Under a nitriding furnace's lid, a silicone seal 22 mm wide on a 334 mm radius needs a flat face to close on, kept cool by water at 2 bar although ammonia at up to 580 °C lies just inside it. The part fills the 32 mm between that face and a 710 mm lid plate; an insulating plug, 580 mm outside and 572 mm inside, hangs from its inner edge, and clamp forks join its 710 mm rim and press it down with 22 kN. Water comes and goes through a 4 mm thick cover ring, from 592.6 to 655.4 mm across, which is welded on from above and tested before the plate is fitted; make 30 a year.

The seal's face and its cooling belong in one piece, so that no joint lies between them. I cut a ring of 316 from plate and turn it, as its underside meets the ammonia.

An open channel, 24 mm wide between radii 300 and 324 mm, is sunk 22 mm into the top. It lies just inside the seal, where it catches the heat that comes from the plug. A rebate 6 mm deep and 4 mm wide on each side takes the cover. The 4 mm cover then lies 2 mm below the top, which leaves room for its weld beads under the plate.

The channel's floor is 10 mm. The seal pushes up with 22,000 / (2π x 334) = 10.5 N/mm. If the floor alone held this, 34 mm from its inner edge, it would see 6 x 10.5 x 34 / 10² = 21 MPa.

The rim is 23 mm high, with the ring stepped in to 672 mm above it. The seal's face is turned last, on the welded lid, to take out distortion.

The model, in CadQuery:

```python
"""Lid ring."""

import cadquery as cq

FLANGE_R = 355
LID_RING_Z = 1769
LID_WAIST_Z = 1792
LID_Z = 1801
LID_WAIST_R = 336
CHANNEL_R, CHANNEL_OUT_R, CHANNEL_Z = 300, 324, 1779  # water channel, just inside the seal
REBATE_W = 4
REBATE_Z = LID_Z - 6
PLUG_R = 290
PLUG_T = 4


def ring(r0, r1, z0, z1):
    """Flat ring between two radii and two heights."""
    return cq.Workplane("XY", origin=(0, 0, z0)).circle(r1).circle(r0).extrude(z1 - z0)


inner = PLUG_R - PLUG_T
waist, top = (z - LID_RING_Z for z in (LID_WAIST_Z, LID_Z))
result = ring(inner, FLANGE_R, 0, waist).union(ring(inner, LID_WAIST_R, 0, top))
for wider, floor in ((0, CHANNEL_Z), (REBATE_W, REBATE_Z)):
    result = result.cut(ring(CHANNEL_R - wider, CHANNEL_OUT_R + wider, floor - LID_RING_Z, top))
```
